Wanted: the short shaft that takes a bevel gear's turn to the last gearbox of a robot wrist. All distances run outward along its axis from the wrist centre.

The gear's hub lies from 28 to 48, with a 15 F6 bore and a 5 mm keyway. A 1 mm shim, 15 x 21, goes behind it and sets the mesh. The gear is slipped on by hand after the shaft is in place, and must then be clamped from the centre side, where nothing may come nearer than 15 mm. One ball bearing, 20 x 42 x 12, sits at 60 to 72 and must hold the shaft both ways. The gearbox socket, DIN 5480 N 17 x 1 x 15, reaches from 130 to 153.2. The housing's bore is 36 mm wide inside the bearing and 60 beyond it.

The torque peaks at 24 N m and the speed at 3,530 rpm, in oil. We build 1,500 a year.

No needles or seals run on this shaft, so it needs strength but no hard skin. I turn it from quenched and tempered 42CrMo4, hob the spline, and grind the seats.

The diameters rise from the centre outward: an M14x1.5 thread, 15 mm for the gear, 20 for the bearing, and a 25 mm collar at 72. The bearing goes on from the gear's side, up to the collar, and a circlip at its other face locks it. The step at 49 backs the shim.

A thin nut on the thread clamps the gear through a hardened washer, 15 x 24 x 2.5, which fills the gap between thread and hub. At 20 kN the 11.7 mm relief behind the thread has 186 MPa. The thread ends at 17, inside the limit. A 20 mm keyseat matches the hub's length.

The spline ends at 153, just short of the socket's floor. At 24 N m its 14.4 mm run-out neck has 41 MPa. The thinnest section under torque is at the keyseat, which leaves 12 mm of the gear's seat: counted as a plain 12 mm shaft, it has 71 MPa, which this steel bears easily.

The model, in CadQuery:

```python
"""A6 pinion shaft."""

import math
import cadquery as cq

CIRCLIP = (19, 1.2)  # DIN 471: groove, thickness
KEY_WIDTH, KEY_SINK = 5, 3  # sink: the depth in the shaft
KEY_L = 20
SMALL_SPLINE = 17
SPLINE_MODULE = 1
SPLINE_ANGLE = 30
SPLINE_NECK = 12
SPLINE_TEETH = 15
LEAD_IN = 0.5
SLIP = 0.03
K5 = 0.01
HEAD_WEB = 60
CARTRIDGE_FROM = 49
BEVEL_WEB = 28
BEVEL_BACK = 48
BEVEL_KEY = (BEVEL_WEB + BEVEL_BACK) / 2
SPLINE_SHIFT = (SMALL_SPLINE / SPLINE_MODULE - SPLINE_TEETH - 1.1) / 2
SPLINE_BLANK = SMALL_SPLINE - 0.2 * SPLINE_MODULE
SPLINE_ROOT = SMALL_SPLINE - 2.3 * SPLINE_MODULE
SPLINE_FROM, SPLINE_END = 130, 153
NUT_THREAD = 14
NUT_SEAT = BEVEL_WEB - 2.5
NUT_END = 17
NUT_STEP_END = BEVEL_WEB + 0.5


def polar(r, angle):
    return r * math.cos(math.radians(angle)), r * math.sin(math.radians(angle))


def ring(bore, start, end):
    """A ring that cuts a groove down to a diameter."""
    return (
        cq.Workplane("XY", origin=(0, 0, start))
        .circle(bore / 2 + 15)
        .circle(bore / 2)
        .extrude(end - start)
    )


def tooth_angle(r):
    """Half the angle that an involute spline tooth takes up at a radius, in degrees."""
    press, pitch_r = math.radians(SPLINE_ANGLE), SPLINE_MODULE * SPLINE_TEETH / 2
    here = math.acos(min(pitch_r * math.cos(press) / r, 1))
    thickness = SPLINE_MODULE * (math.pi / 2 + 2 * SPLINE_SHIFT * math.tan(press)) - SLIP
    return math.degrees(thickness / (2 * pitch_r) + math.tan(press) - press - math.tan(here) + here)


def spline_core(start, end):
    """The toothed core, from the shaft's root to the hub's, with a gap toward +X."""
    root, tip = SPLINE_ROOT / 2, (SMALL_SPLINE + 0.1 * SPLINE_MODULE) / 2
    flank = [(r, tooth_angle(r)) for r in (root, root + 0.45 * (tip - root), tip)]
    core = cq.Workplane("XY", origin=(0, 0, start))
    for k in range(SPLINE_TEETH):
        at = (k + 0.5) * 360 / SPLINE_TEETH
        up, down = ([polar(r, at + way * a) for r, a in flank] for way in (-1, 1))
        core = core.lineTo(*up[0]) if k else core.moveTo(*up[0])
        core = (
            core.threePointArc(up[1], up[2])
            .threePointArc(polar(tip, at), down[2])
            .threePointArc(down[1], down[0])
        )
    return core.close().extrude(end - start)


nut_r = NUT_THREAD / 2
bevel_r = (15 + K5) / 2
bearing_r = (20 + K5) / 2
collar_r = 25 / 2
blank_r = SPLINE_BLANK / 2

# corners (radius, height), with a lead-in on each edge that stands out
shaft = (
    cq.Workplane("XZ")
    .polyline([
        (0, NUT_END),
        (nut_r - LEAD_IN, NUT_END),
        (nut_r, NUT_END + LEAD_IN),
        (nut_r, NUT_STEP_END),
        (bevel_r, NUT_STEP_END),
        (bevel_r, CARTRIDGE_FROM),
        (bearing_r - LEAD_IN, CARTRIDGE_FROM),
        (bearing_r, CARTRIDGE_FROM + LEAD_IN),
        (bearing_r, 72),
        (collar_r - LEAD_IN, 72),
        (collar_r, 72 + LEAD_IN),
        (collar_r, 114 - LEAD_IN),
        (collar_r - LEAD_IN, 114),
        (blank_r, 114),
        (blank_r, SPLINE_END - LEAD_IN),
        (blank_r - LEAD_IN, SPLINE_END),
        (0, SPLINE_END),
    ])
    .close()
    .revolve(360, (0, 0), (0, 1))
)

# thread relief, circlip groove and hob neck
shaft = (
    shaft.cut(ring(11.7, NUT_SEAT, NUT_STEP_END))
    .cut(ring(CIRCLIP[0], HEAD_WEB - CIRCLIP[1] - 0.1, HEAD_WEB))
    .cut(ring(SPLINE_ROOT - 0.3, SPLINE_FROM - SPLINE_NECK, SPLINE_FROM))
)

# keyseat
keyseat = (
    cq.Workplane("YZ", origin=(15 / 2 - KEY_SINK, 0, 0))
    .center(0, BEVEL_KEY)
    .slot2D(KEY_L, KEY_WIDTH, 90)
    .extrude(KEY_SINK + 0.2)
)
shaft = shaft.cut(keyseat)

# spline
gaps = (
    cq.Workplane("XY", origin=(0, 0, SPLINE_FROM))
    .circle(SMALL_SPLINE / 2 + 1)
    .extrude(SPLINE_END - SPLINE_FROM)
    .cut(spline_core(SPLINE_FROM, SPLINE_END))
)

result = shaft.cut(gaps)
```
